A household mop bucket of about 6 kg when full needs a carrying handle that swings over its lid and lies against the front or rear wall. Sizes in mm from the pivot axis at the bucket's centre; x right, y back, z up.

- Pivots: a plastic lug on each side, 1.9 thick, outer face at x ±106. It has a 10.4 hole with a 9.4 throat that opens downward. Behind the lug 5 mm is free.
- Rim to be cleared: 212 wide, y ±132, top at z 21.
- Lid: top at z 23.6, corners to x ±107.
- Room: x ±135.
- Load: 150 N at the grip, with the bucket hanging upright.
- It must not spring out of the lugs, and should fit without tools.
- Cheap; 200,000 a year; used with wet hands.

For a cheap bucket I want one piece with no wire, sleeve or pins, so the handle is a single PP injection moulding.

The rim's corner lies √(132² + 21²) = 134 mm from the axis. The grip's inner face is at 160 mm, so it swings past with 26 mm to spare. The arms stand out to x ±122 to pass the lid.

The grip is an H-section, 16 mm deep and 22 mm wide, with 2.4 mm walls. At 150 N it sees at most 150 x 234 / 4 / 590 mm³ = 15 MPa. Diagonal ribs stiffen it against twisting.

Each stud has a 10 mm neck that snaps up through the 9.4 mm throat; the load then presses it away from the opening. Heads of 14 mm on both sides of the lug stop the arms from spreading. The lug bears inboard of the arm, which bends the stud's root, so the inner flange runs on into the stud as a 9 mm tie.

The part in CadQuery (millimetres):

```python
"""Handle."""

import cadquery as cq

DRAFT, RIB_DRAFT = 1, 0.6
RIB = 1.6
WALL = 2
RIM_W = 212
RIM_L = 264
ARM_X, ARM_T, HUB_R, HUB_X, ELBOW, STRAP_R = 122, 4, 14, 112, 10, 1.5
REACH, GRIP_DEEP, GRIP_W, GRIP_R, WEB = 160, 16, 22, 42, 2.4  # H-section grip
GRIP_RIBS, GRIP_PITCH, CORNER_RIBS = 5, 15, (12, 34, 55, 73)  # diagonal ribs against twisting, on each side
ARM_DEEP, BRACE_Y, TIE_W = 10, -25, 9  # the inner flange runs along the arms to here, and on into the stud as a narrow tie
STUD_D, HEAD_D, HEAD_T = 10, 14, 2.5
STUD_X = (RIM_W / 2 - WALL - 0.3, RIM_W / 2 + 0.6)  # its neck, which lies in the lug


def drafted(sketch, height, angle=0):
    """The sketch drawn up from z = 0; it narrows on the way by the angle."""
    return cq.Workplane("XY").placeSketch(sketch).extrude(height, taper=angle)


def band(y0, y1, width=300):
    return cq.Sketch().push([(0, (y0 + y1) / 2)]).rect(width, abs(y1 - y0))


def bail(side, end, radius):
    """The handle's outline, inset from its outside at the arms and at the grip."""
    x, y = ARM_X - side, end - REACH - GRIP_DEEP
    half = [(x, y), (x, -ELBOW), (HUB_X - side, HUB_R + 0.5)]
    return (
        cq.Sketch()
        .polygon([*half, *[(-u, v) for u, v in half[::-1]], half[0]])
        .vertices(">>Y[1]")
        .fillet(30 - side)
        .reset()
        .vertices("<Y")
        .fillet(radius)
        .reset()
    )


def on_rim(edge):
    """The strap's outer edge, which runs from hub to hub."""
    center, box = edge.Center(), edge.BoundingBox()
    across = abs(center.x) < 1 and center.y > -REACH
    upright = box.zmin < 0.1 and box.zmax > 2
    return center.z > 0.1 and not across and not upright


# The pivot is the x axis, and the grip lies toward -y.
inner, outer = STUD_X

# The strap, round at its hubs and along its outer edges
profile = (
    cq.Sketch()
    .polygon([
        (HUB_R, 0),
        (HUB_R, HUB_R + 0.5),
        (-REACH / 2, GRIP_W / 2),
        (-RIM_L, GRIP_W / 2),
        (-RIM_L, 0),
        (HUB_R, 0),
    ])
    .vertices(">>X[1]")
    .fillet(REACH)
    .reset()
    .vertices(">Y")
    .fillet(HUB_R - 0.5)
    .reset()
)
outline = cq.Workplane("YZ").placeSketch(profile).extrude(RIM_L, both=True)
handle = (
    outline.intersect(drafted(bail(0, 0, GRIP_R), HUB_R + 1, DRAFT))
    .edges()
    .filter(on_rim)
    .fillet(STRAP_R)
    .cut(drafted(bail(ARM_T, WEB, GRIP_R - WEB), HUB_R + 1, -DRAFT))
)

# The web
inside = bail(ARM_DEEP, GRIP_DEEP, GRIP_R)
web = (
    drafted(bail(ARM_T / 2, 1, GRIP_R - 1), WEB / 2)
    .cut(drafted(inside, WEB / 2))
    .intersect(drafted(band(-RIM_L, -STUD_D / 2), WEB / 2))
)
flange = drafted(bail(ARM_DEEP - WEB, GRIP_DEEP - WEB, GRIP_R + WEB), HUB_R, DRAFT).cut(
    drafted(inside, HUB_R, -DRAFT)
)
brace = flange.intersect(drafted(band(-RIM_L, BRACE_Y), HUB_R, DRAFT)).intersect(outline)
tie = flange.intersect(drafted(band(BRACE_Y - 1, -STUD_D / 2), TIE_W / 2, DRAFT))
handle = handle.union(web).union(brace).union(tie)

y = -REACH - GRIP_DEEP / 2
corner = cq.Location((ARM_X - (ARM_T + ARM_DEEP - WEB) / 2 - GRIP_R, y + GRIP_R, 0))
places = [cq.Location(((i + 0.5) * GRIP_PITCH, y, 0)) for i in range(GRIP_RIBS)] + [
    corner * cq.Location((0, 0, 0), (0, 0, 1), a) * cq.Location((0, -GRIP_R, 0)) for a in CORNER_RIBS
]
room = drafted(bail(ARM_T / 2, WEB / 2, GRIP_R - WEB / 2), HUB_R).cut(
    drafted(bail(ARM_DEEP - WEB / 2, GRIP_DEEP - WEB / 2, GRIP_R + WEB / 2), HUB_R)
)
bar = cq.Workplane("XY").rect(RIB, 2 * GRIP_DEEP).extrude(GRIP_W / 2 - 1, taper=RIB_DRAFT).val()
for i, place in enumerate(places):
    turn = cq.Location((0, 0, 0), (0, 0, 1), 45 * (-1) ** i)
    rib = cq.Workplane(obj=bar.moved(place * turn)).intersect(room)
    handle = handle.union(rib).union(rib.mirror("YZ"))
handle = handle.mirror("XY", union=True)

# A headed stud inside each hub
stud = (
    cq.Workplane("XY")
    .polyline([
        (inner - HEAD_T, 0),
        (ARM_X, 0),
        (ARM_X, HEAD_D / 2),
        (outer, HEAD_D / 2),
        (outer, STUD_D / 2),
        (inner, STUD_D / 2),
        (inner, HEAD_D / 2),
        (inner - HEAD_T, HEAD_D / 2),
    ])
    .close()
    .revolve(360, (0, 0, 0), (1, 0, 0))
    .intersect(cq.Workplane("XY").placeSketch(bail(ARM_T / 2, 0, GRIP_R)).extrude(HUB_R, both=True))
)
handle = handle.union(stud).union(stud.mirror("YZ"))

# Each stud is cored from outside.
tip = inner - HEAD_T
bore = (
    cq.Workplane("XY")
    .polyline([
        (tip - 1, 0),
        (RIM_L, 0),
        (RIM_L, 4.9),
        (ARM_X, 4.9),
        (RIM_W / 2 + 3, 4.6),
        (RIM_W / 2 + 2, 2.9),
        (tip - 1, 2.7),
    ])
    .close()
    .revolve(360, (0, 0, 0), (1, 0, 0))
)
result = handle.cut(bore).cut(bore.mirror("YZ"))
```
